An exhaust aftertreatment unit of 85 kg sits on two sheet-steel stands on our dumper's deck. Lengthwise of the unit they sway like a pair of playing cards. Give them a brace.

The stands are folded from 6 mm plate and are 530 mm high. Their upright webs face each other, 630 mm apart, and the top and bottom flanges point away from each other. The folds take up the first 21 mm of height at each end. The brace goes across the webs' rear edges, which lie in one plane.

Take 3 g sideways on rough ground: 2.5 kN at the top. The engine bay is hot, and we'd like as little weight as possible. 40 a year.

Sway is a shearing of the rectangle between the stands, and diagonals stop that with the least metal. I cut a whole frame with both diagonals from one 6 mm plate of S355, so there are no separate bars to fit and no joint at the crossing. The four triangular windows take out the idle weight.

All bars are 40 mm wide. A diagonal takes at most 2.5 × 1.21 = 3.0 kN, which is 13 MPa on 240 mm². Pressed instead of pulled, half a diagonal buckles only at about 12 kN, so both always work.

The plate is 662 mm wide and so laps each web's face by 16 mm. That covers the 6 mm edge and leaves a corner beyond it for a weld. It is 480 mm high, 25 mm short of the stands at top and bottom, so the seams stay on straight web and off the folds.

The model, in FreeCAD:

```python
"""Silencer brace."""

import FreeCAD as App
import Part
from FreeCAD import Vector
from math import hypot

SIDES = (1, -1)  # right, left
STAND_H = 530
STAND_T = 6
STANDS = [(-110, 2620, -1), (520, 2620, 1), (740, 4000, -1), (1020, 4000, 1)]  # web's x, middle y, side that the flanges point to
BRACE_LAP, BRACE_CLEAR, BRACE_BAR = 16, 25, 40  # a cross brace is welded to each pair of stands, clear of their folds


def corners(x0, x1, y0, y1):
    return [(x0, y0), (x1, y0), (x1, y1), (x0, y1)]


def plate(points, t, radius):
    """A flat piece on XY, its corners rounded."""
    wire = Part.makePolygon([Vector(x, y, 0) for x, y in [*points, points[0]]])
    part = Part.Face(wire).extrude(Vector(0, 0, t))
    upright = [e for e in part.Edges if e.BoundBox.ZLength > t / 2]
    return part.makeFillet(radius, upright)


stands = STANDS[:2]

w, h = (stands[1][0] - stands[0][0]) / 2 + BRACE_LAP, STAND_H / 2 - BRACE_CLEAR
u, v = w - BRACE_BAR, h - BRACE_BAR
du, dv = (BRACE_BAR / 2 * hypot(u, v) / side for side in (v, u))
windows = [
    *([(s * du, 0), (s * u, s * (dv - v)), (s * u, s * (v - dv))] for s in SIDES),
    *([(0, s * dv), (s * (u - du), s * v), (s * (du - u), s * v)] for s in SIDES),
]

result = plate(corners(-w, w, -h, h), STAND_T, 8)
for window in windows:
    result = result.cut(plate(window, STAND_T, 10))

Part.show(result)
```
